- Carries two bought units beside a sprue picker's vertical arm: a small air cylinder, whose pin slides under the raised arm and holds it, and a switch that sees the arm is up.
- Datum: the line of two M5 threads, 22 apart, in an upright pad on the carriage. The pad ends 14 above and 16 below that line.
- Switch: M12 x 1, axis 48 below the line, midway between the threads. Its distance to the arm must be settable.
- Lock cylinder: 34 square, on the outer side, axis 91.3 below. It has two M4 threads on a diagonal, 11 mm from the axis each way. Its 10 mm pin passes through toward the arm.
- The arm passes 3.5 mm from the pad's plane.
- Worst load: 235 N down on the pin, 9.5 mm inside the pad's plane.
- Yearly need: 500.

All its neighbours lie on one plane, so a flat plate is enough. It is cut by laser from 6.35 mm 6061, then drilled and tapped in a jig. It is 122 long and 36 wide, with a waist in one edge.

The thickness serves the switch: an M12 x 1 thread gets six turns, and the switch is screwed in or out to set its distance. Strength follows easily. The 235 N act 12.7 mm from the plate's middle, about 3 N m. Beside the switch's hole 18.6 mm of width is left, which gives 24 MPa.

The pin passes through a 10.5 mm hole, so the cylinder's own bore guides it. Two M4 screws on a diagonal hold the cylinder. They enter from the arm's side, where low button heads, 2.2 high, fit in the 3.5 mm gap. The two M5 holes at the top are plain clearance holes.

The part in CadQuery (millimetres):

```python
"""Lock plate. Its origin is on the lock cylinder's axis, 91.3 below the brief's datum, in the pad's plane; y points up, z away from the arm."""

import cadquery as cq

SWING_Z = 612  # the level from which LOCK_SCREW_Z is counted
RISE = 30
CLEARANCE = {3: 3.4, 4: 4.5, 5: 5.5, 6: 6.6, 8: 9, 10: 11}  # ISO 273

CARRIAGE_Y = 18
LOCK_SCREW_Z = -72
PAD_SCREW_Y = 11
ARM_PLATE_Z, ARM_PLATE_T = 457, 10
LOCK_PIN = 10
LOCK_SCREW = 11
LOCK_PAD_PROUD = 3.3
LOCK_Z, UP_SWITCH_Z = ARM_PLATE_Z - LOCK_PAD_PROUD - LOCK_PIN / 2, ARM_PLATE_Z + RISE + ARM_PLATE_T / 2
LOCK_PLATE_T, LOCK_PLATE_SPAN, LOCK_WAIST = 6.35, (-21, 101), (10, 54)  # about the lock's axis
LOCK_PLATE_SCREWS = [(k * PAD_SCREW_Y, SWING_Z + LOCK_SCREW_Z - LOCK_Z) for k in (-1, 1)]
LOCK_SCREWS = [(k * LOCK_SCREW, k * LOCK_SCREW) for k in (-1, 1)]

(low, high), half = LOCK_PLATE_SPAN, CARRIAGE_Y


def at_waist(edge):
    return LOCK_WAIST[1] - 5 < edge.Center().y < high - 13


plate = (
    cq.Workplane("XY")
    .polyline([(-half, low), (half, low), (half, -low), LOCK_WAIST, (half, high - 18), (half, high), (-half, high)])
    .close()
    .extrude(LOCK_PLATE_T)
)
plate = plate.edges("|Z").filter(at_waist).fillet(12)
plate = plate.edges("|Z").filter(lambda e: not at_waist(e)).fillet(3)

plate = (
    plate.faces(">Z")
    .workplane(origin=(0, 0, LOCK_PLATE_T))
    .pushPoints(LOCK_PLATE_SCREWS)
    .hole(CLEARANCE[5])
    .pushPoints(LOCK_SCREWS)
    .hole(CLEARANCE[4])
    .pushPoints([(0, 0)])
    .hole(LOCK_PIN + 0.5)
    .pushPoints([(0, UP_SWITCH_Z - LOCK_Z)])
    .hole(12)
)

result = plate
```
